- Mounts a planetary reducer on a gantry's saddle and lets the fitter set how deep its pinion meshes with a rack.
- Datum: the reducer's axis; x points across the rack, y along it.
- Reducer: spigot 110 mm, 12 mm high; flange 115 mm square and 10 mm thick, with four 9 mm holes on a 130 mm circle at 45 degrees. Higher up, its motor plate is 130 mm square.
- Saddle: flat top, a 74 mm hole for the pinion, and four M8 threads at x = ±40, y = ±75.
- An M6 jack screw, 6 mm above the saddle, pushes toward the rack. The block that holds it begins 64 mm from the axis.
- Adjustment: 2 mm each way in x. Keep the reducer as low as its spigot allows.
- Peak load at the pinion: 3480 N along the rack, 1270 N away from it.
- Oil mist and some dust; 400 a year.

The saddle's hole is smaller than the spigot, so the plate must take the spigot's whole height. It is 12.3 ±0.1 mm thick, with a 110 mm bore that centres the reducer. At 12 mm it would have nothing to spare: a plate 0.1 mm thinner than the spigot is high would stand on the spigot and not on the saddle. The extra 0.3 mm leaves at least 0.2 mm under a 12 mm spigot. To hold this thickness, both faces are milled, from 15 mm plate. The flange screws go into four M8 threads in the plate, with 10 mm of engagement from a 20 mm screw.

Four 9 mm slots over the saddle's threads are 4 mm longer than they are wide, which gives the 2 mm each way. At y = ±75 the screw heads clear the motor plate by 3.5 mm, so a key reaches them from above. The plate is 124 x 180 mm. Its straight edge at 62 mm gives the jack screw a face to push on and leaves 2 mm before the block.

Four M8 screws at about 16 kN each hold 9.6 kN by friction at 0.15, or 2.4 kN each. The load is 3.7 kN, and as the rack's force acts 30 mm from the axis, it also turns the plate with 104 N m; together they put 1.2 kN on the worst screw. S235 is enough for this, but only with a washer 16 mm across and 1.6 mm thick under each head on the slots. A bare head touches only about 23 mm² beside its slot and would press on it with 700 N/mm², where S235 takes about 490. The washer brings this down to 160 N/mm² and still clears the motor plate by 2 mm. Bore, slots and threads are milled in one clamping, so that they stay true to each other, and the plate is blackened.

The part in OpenSCAD (millimetres):

```openscad
// Y reducer plate.

$fn = 192;

// reducer
reducer_circle = 130;
reducer_spigot = 110;
reducer_spigot_h = 12;
reducer_thread = 8;

mesh_travel = 4;
y_plate = [124, 180];
y_plate_t = reducer_spigot_h + 0.3;  // keeps the spigot off the saddle
y_plate_slots = [80, 150];
corner_r = 5;
clearance = 9;  // M8
eps = 0.01;

module rounded_rectangle(size, r) {
    offset(r = r)
        square([size.x - 2 * r, size.y - 2 * r], center = true);
}

module slot(travel, d) {
    hull()
        for (x = [-travel / 2, travel / 2])
            translate([x, 0])
                circle(d = d);
}

difference() {
    linear_extrude(y_plate_t)
        rounded_rectangle(y_plate, corner_r);

    translate([0, 0, -eps])
        linear_extrude(y_plate_t + 2 * eps) {
            circle(d = reducer_spigot);  // planetary square mount

            for (x = [-1, 1], y = [-1, 1])
                translate([x * y_plate_slots.x / 2, y * y_plate_slots.y / 2])
                    slot(mesh_travel, clearance);

            for (a = [45 : 90 : 315])
                rotate(a)
                    translate([reducer_circle / 2, 0])
                        circle(d = reducer_thread);
        }
}
```
